A soft lithium pouch slides in and out beneath a circuit board in a small toy aircraft, and this part keeps the board's solder joints and screw heads off the pouch. Taking X forward and Y to the left from the craft's centre, it rests on two rails with inner faces at Y ±10.5 and outer faces at ±11.2, under ribs 0.3 mm above the rails; a bulkhead ends at X -13.4 behind it, a boss begins at X 20.9 in front, and two 3 mm bosses stand at (1.5, ±13.1), while the board above covers X -10 to 18 and Y ±10. It carries no steady load, sees 4.2 V at most, has nothing but its neighbours to hold it, and is wanted 200,000 times a year.

The 0.3 mm between rails and ribs settles the thickness: 0.25 mm film lies there with 0.05 mm to spare and cannot lift out. PET film insulates, resists the points of solder joints and is stiff enough to span the 21 mm between the rails. A flat outline suits a steel-rule die.

The sheet runs from X -13.2 to 20.4, so it covers the whole board and stops 0.2 mm short of the bulkhead, which shields its rear edge from the incoming pouch. It is 26 mm wide in the middle, beyond both rails, and narrows toward the ends. A notch in each side fits round a 3 mm boss with 0.15 mm of play. That locates the film both ways without glue, and the notch stops 0.25 mm outside the rail, which stays covered. Corners have radii of 0.5 and 1 mm, so that no tear starts there.

The part in CadQuery (millimetres):

```python
"""Bay liner."""

import cadquery as cq

LINER_THICK = 0.25  # a film roofs the bay, between the pouch and the board's joints
LINER = [(-13.2, 11.5), (-8, 13), (9, 13), (15, 11.5), (20.4, 9.5)]  # its left edge
BOSS_D = 3
BODY_SCREWS = [(22.4, 0), *((1.5, side * 13.1) for side in (1, -1))]


def liner_outline():
    """Corners with their radii. A notch in each side keys it to the frame's bosses."""
    (x, y), half, edge = BODY_SCREWS[1], BOSS_D / 2 + 0.15, LINER[1][1]
    notch = [(x - half, edge, 0.5), (x - half, y - half, 0.5), (x + half, y - half, 0.5), (x + half, edge, 0.5)]
    left = [(*corner, 1) for corner in LINER[:2]] + notch + [(*corner, 1) for corner in LINER[2:]]
    return [(x, -y, radius) for x, y, radius in left] + left[::-1]


outline = liner_outline()
thickness = LINER_THICK

sheet = cq.Workplane("XY").polyline([corner[:2] for corner in outline]).close().extrude(thickness)
for x, y, radius in outline:
    sheet = sheet.edges("|Z").edges(cq.selectors.NearestToPointSelector((x, y, thickness / 2))).fillet(radius)

result = sheet
```
